This small gear sits on the motor that rolls a robot's forearm and drives the wheel of its reducer. Taking the motor's mounting face as zero, the 19 mm shaft has a shoulder at 6 mm and ends at 35, with a key 6 mm wide and an M5 thread in its end; the mating wheel has 56 teeth of module 2 at 20 degrees, spans 19 to 35 mm and turns 88 mm away, and the gear's chamber, 74 mm across and 47 deep, is entered through a 70 mm mouth. Expect 4 N m at peak and 3,570 rpm, in grease and with frequent reversals, for 300 robots a year with one gear in each.

At 88 mm centres and module 2, the gear must have 88 − 56 = 32 teeth. Its tips are 68 mm across, so they pass the 70 mm mouth and clear the chamber by 3.

Strength does not set the size. At 4 N m the tooth force is 4 / 0.032 = 125 N. What matters is wear under constant reversing, so the gear is hobbed from 16MnCr5 and case-hardened, and its bore is ground afterwards.

The part is 30 mm long: a 36 mm hub of 12, which stands on the shaft's shoulder, and 18 of teeth, which overlap the wheel by 1 at each end. The hub is smaller than the 59 mm root circle, so the hob runs out over it and no neck is needed.

The far face ends at 36, 1 mm beyond the shaft. An end washer and an M5 screw therefore clamp the gear and not the shaft. The keyway runs right through, so it can be broached in one pass.

The part in FreeCAD (millimetres):

```python
"""J4 pinion. Its hub stands on z = 0, the shaft's shoulder, 6 from the motor's mounting face; z runs away from the motor."""

import math

import FreeCAD as App
import Part
from FreeCAD import Vector

KEYS = {10: (3, 1.4, 4), 14: (5, 2.3, 5), 19: (6, 2.8, 5), 22: (6, 2.8, 8), 35: (10, 3.3, 12)}
SMALL_SHAFT = 19
J4_MODULE = 2
J4_PINION = 32
BACKLASH = 0.12
J4_PINION_LONG, J4_PINION_WIDE, J4_PINION_HUB = 30, 18, 36


def sin(angle):
    return math.sin(math.radians(angle))


def cos(angle):
    return math.cos(math.radians(angle))


def polar(r, angle, z=0):
    return Vector(r * cos(angle), r * sin(angle), z)


def keyway(shaft, z0, z1):
    wide, deep, _ = KEYS[shaft]
    return Part.makeBox(shaft / 2 + deep, wide, z1 - z0, Vector(0, -wide / 2, z0))


def tooth_flank(module, teeth, backlash, steps=4):
    """Radius and half angle of an involute tooth, from root to tip."""
    pitch = module * teeth / 2
    base, root, tip = pitch * cos(20), pitch - 1.25 * module, pitch + module
    involute = lambda r: math.degrees(math.sqrt((r / base) ** 2 - 1) - math.acos(base / r))
    half = 90 / teeth - math.degrees(backlash / 2 / pitch) + involute(pitch)
    start = max(base, root)
    flank = [(r, half - involute(r)) for r in (start + (tip - start) * k / steps for k in range(steps + 1))]
    return flank if root >= base else [(root, half), *flank]


def spline(points):
    curve = Part.BSplineCurve()
    curve.interpolate(points)
    return curve.toShape()


def gear_outline(module, teeth, z):
    """Involute teeth, the first of them on +x."""
    # The flanks stay as hobbed and hardened, with backlash for the quench, where a maker with a gear grinder grinds them
    flank, edges, step = tooth_flank(module, teeth, BACKLASH), [], 360 / teeth
    (root, foot), (tip, land) = flank[0], flank[-1]
    for a in (k * step for k in range(teeth)):
        edges += [
            spline([polar(r, a - h, z) for r, h in flank]),
            Part.Arc(polar(tip, a - land, z), polar(tip, a, z), polar(tip, a + land, z)).toShape(),
            spline([polar(r, a + h, z) for r, h in flank[::-1]]),
            Part.Arc(polar(root, a + foot, z), polar(root, a + step / 2, z), polar(root, a + step - foot, z)).toShape(),
        ]
    return Part.Face(Part.Wire(edges))


def lead_in(d, z, way, size=0.5):
    """The chamfer at the mouth of a bore at z, which runs on toward way."""
    return Part.makeCone(d / 2 + size, d / 2, size, Vector(0, 0, z), Vector(0, 0, way))


teeth = J4_PINION_LONG - J4_PINION_WIDE
pinion = Part.makeCylinder(J4_PINION_HUB / 2, teeth)
pinion = pinion.fuse(gear_outline(J4_MODULE, J4_PINION, teeth).extrude(Vector(0, 0, J4_PINION_WIDE)))
pinion = pinion.cut(Part.makeCylinder(SMALL_SHAFT / 2, J4_PINION_LONG))
pinion = pinion.cut(lead_in(SMALL_SHAFT, 0, 1))
pinion = pinion.cut(keyway(SMALL_SHAFT, 0, J4_PINION_LONG))

result = pinion.removeSplitter()
Part.show(result)
```
